Two of these per toy robot, 120,000 a year, join shoulder to elbow. A child poses them by hand. Origin at the shoulder's centre; y outward, z up, mm.

- Shoulder: a socket for a 17 mm ball, with its rim at y 4. A sprung finger above presses with about 4.5 N against a fixed barb below. The arm must swing through 305° and tilt 36° fore and aft, 22° up and down.
- Elbow axis: parallel to y at z −6.5. The forearm's 5.8 bores end at y 42.9. A gap between them, from y 35.7 to 38.7, must take whatever keeps the arm in. An O-ring, 5.5 × 1.5, sits outside that gap in an 8 mm seat.
- The forearm has stop wedges across the gap, above and below the axis, set for bars 2.8 thick that reach 5 either side of the axis.
- Load: a 10 g card 60 mm beyond the elbow, with an 11 g arm. Tugs and drops.

A solid 17 mm ball would sink as it cooled and lose its fit. I core it from above between ribs up to 1.4 and 2 mm thick, which leaves the rest of the sphere for the socket.

From the ball a 5.6 mm neck rises outward, slim so that the arm can tilt before it meets the rim. It ends in a 7.4 mm knuckle, from which a 6.6 mm wide bar runs down to the elbow. The card and arm bend the neck with about 12 N·mm; over π × 5.6³/32 = 17 mm³ that is under 1 MPa, so tugs matter more than the load.

The elbow pin is 5.6 mm across. Its 7.4 mm flange lies in the gap with 0.2 mm at each side and keeps the arm in; two tabs on it meet the stop wedges.

It is one ABS moulding, parted through the middle. Slides form the pockets and a channel down the outside of the bar.

CAD program (FreeCAD, mm):

```python
"""Upper arm."""

import math
import FreeCAD as App
import Part
from FreeCAD import Vector

DRAFT = 1.0
RIB_DRAFT = 0.6
BALL_D = 17
KNUCKLE, KNUCKLE_D, ARM_NECK_D = (20.8, 6.7), 7.4, 5.6
BALL_POCKETS = [(-1.7, 1.7, -4.8, -1, -5), (-1.7, 1.7, 1, 5.2, -4.6), (3.1, 6, -3.8, -1, -3), (3.1, 6, 1, 3.6, -3), (3.1, 6, 3, 9, 1)]  # x, x, y, y, floor
ARM_POCKETS = [(17.6, 20.6, 7.9), (27, 29.4, -3.6)]  # y, y, ceiling
ARM_END, ARM_W, ELBOW_Y = (28.6, -6.5), 6.6, 39.3
ELBOW_D, ELBOW_END, ELBOW_FLANGE_D, ELBOW_FLANGE, ELBOW_TAB, ELBOW_TAB_W = 5.6, 3.4, 7.4, (-3.4, -0.8), 5, 2.8

X, Y, Z = Vector(1, 0, 0), Vector(0, 1, 0), Vector(0, 0, 1)


def slope(degrees):
    return math.tan(math.radians(degrees))


def spot(axis, w, u, v):
    """The point (u, v) of a section that lies across an axis at w."""
    return Vector(u, w, v) if axis == "y" else Vector(u, v, w)


def box(u0, u1, v0, v1, radius):
    return [(u0, v0, radius), (u1, v0, radius), (u1, v1, radius), (u0, v1, radius)]


def outline(axis, w, points):
    """The closed wire of an outline, across an axis at w."""
    at = [spot(axis, w, *p[:2]) for p in points]
    corners, count = [], len(points)
    for i, p in enumerate(points):
        if len(p) == 2:
            corners.append([at[i]])
            continue
        back, on = at[i - 1] - at[i], at[(i + 1) % count] - at[i]
        half = back.getAngle(on) / 2
        cut = min(p[2] / math.tan(half), 0.47 * back.Length, 0.47 * on.Length)
        back.normalize()
        on.normalize()
        middle = back + on
        middle.normalize()
        middle = middle * (cut * (1 - math.sin(half)) / math.cos(half))
        corners.append([at[i] + back * cut, at[i] + middle, at[i] + on * cut])
    edges = []
    for i, corner in enumerate(corners):
        if len(corner) == 3:
            edges.append(Part.Arc(*corner).toShape())
        edges.append(Part.LineSegment(corner[-1], corners[(i + 1) % count][0]).toShape())
    return Part.Wire(edges)


def drafted(axis, u0, u1, v0, v1, radius, root, tip, draft=DRAFT):
    """A rounded box that narrows from its root to its tip; the outline holds at the tip."""
    by = abs(tip - root) * slope(draft)
    wide = outline(axis, root, box(u0 - by, u1 + by, v0 - by, v1 + by, radius + by))
    return Part.makeLoft([wide, outline(axis, tip, box(u0, u1, v0, v1, radius))], True, True)


def turned(points):
    """An outline of (radius, z) turned about z."""
    return Part.Face(outline("y", 0, points)).revolve(Vector(0, 0, 0), Z, 360)


def placed(shape, placement):
    return shape.transformed(placement.toMatrix())


ARM_LEAN = math.degrees(math.atan2(ARM_END[0] - KNUCKLE[0], KNUCKLE[1] - ARM_END[1]))
ARM_L = math.dist(KNUCKLE, ARM_END)
ARM_BAR = App.Placement(Vector(0, *KNUCKLE), App.Rotation(X, ARM_LEAN))  # -z runs down the arm


def ball_pockets():
    """Cored from above, between a cross of ribs."""
    pockets = []
    for x0, x1, y0, y1, floor in BALL_POCKETS:
        pockets.append(drafted("z", x0, x1, y0, y1, 0.5, 10, floor))
        if x0 > 0:
            pockets.append(drafted("z", -x1, -x0, y0, y1, 0.5, 10, floor))
    return pockets


def groove_bar():
    return drafted("y", -ARM_W / 2 + 1.4, ARM_W / 2 - 1.4, ARM_END[1] + 4.6, KNUCKLE[1] - 3, 0.6, ELBOW_Y + 20, KNUCKLE[0] - 2, RIB_DRAFT)


def arm_groove():
    """The channel down the outside of the arm."""
    return groove_bar().common(placed(Part.makeBox(18, 40.8, 60, Vector(-9, -0.8, -40)), ARM_BAR))


def arm_pockets():
    # Cored from below, in the knuckle and at the elbow
    return [drafted("z", -1.3, 1.3, y0, y1, 0.6, -30, ceiling) for y0, y1, ceiling in ARM_POCKETS]


y, z = ARM_END
arm = Part.makeSphere(BALL_D / 2).rotated(Vector(0, 0, 0), Y, 90)
neck = Vector(0, *KNUCKLE)
neck.normalize()
arm = arm.fuse(Part.makeCylinder(ARM_NECK_D / 2, math.hypot(*KNUCKLE) - 5, neck * 5, neck)).removeSplitter()
for pocket in ball_pockets():
    arm = arm.cut(pocket)
knuckle = turned([(0, -4.4), (KNUCKLE_D / 2, -4.4, 0.8), (KNUCKLE_D / 2, 4, 3.4), (0, 4)])
arm = arm.fuse(placed(knuckle, ARM_BAR)).removeSplitter()
bar = [(-ARM_W / 2, -2.6, 0.6), (0, -2.8), (ARM_W / 2, -2.6, 0.6), (ARM_W / 2, 2.6, 0.6), (0, 2.8), (-ARM_W / 2, 2.6, 0.6)]
bar = Part.Face(outline("z", -ARM_L, bar)).extrude(Vector(0, 0, ARM_L - 3))
arm = arm.fuse(placed(bar, ARM_BAR)).removeSplitter()
elbow = turned([(0, -3.2), (ARM_W / 2 + 0.4, -3, 1), (ARM_W / 2 + 0.4, 2.6, 0.4), (0, 2.7)])
arm = arm.fuse(placed(elbow, App.Placement(Vector(0, y, z), App.Rotation(X, -90)))).removeSplitter()
for pocket in [arm_groove(), *arm_pockets()]:
    arm = arm.cut(pocket)

# Elbow pin with its flange and two stop tabs
end = ELBOW_Y + ELBOW_END
flange_y, flange_l = ELBOW_Y + ELBOW_FLANGE[0], ELBOW_FLANGE[1] - ELBOW_FLANGE[0]
pin = Part.makeCylinder(ELBOW_D / 2, end - 0.6 - (y + 2), Vector(0, y + 2, z), Y)
pin_tip = Part.makeCone(ELBOW_D / 2, ELBOW_D / 2 - 0.6 * slope(30), 0.6, Vector(0, end - 0.6, z), Y)
arm = arm.fuse([pin, pin_tip]).removeSplitter()
arm = arm.fuse(Part.makeCylinder(ELBOW_FLANGE_D / 2, flange_l, Vector(0, flange_y, z), Y)).removeSplitter()
tabs = Part.makeBox(2 * ELBOW_TAB, flange_l, ELBOW_TAB_W, Vector(-ELBOW_TAB, flange_y, z - ELBOW_TAB_W / 2))
arm = arm.fuse(tabs).removeSplitter()

result = arm
Part.show(result)
```
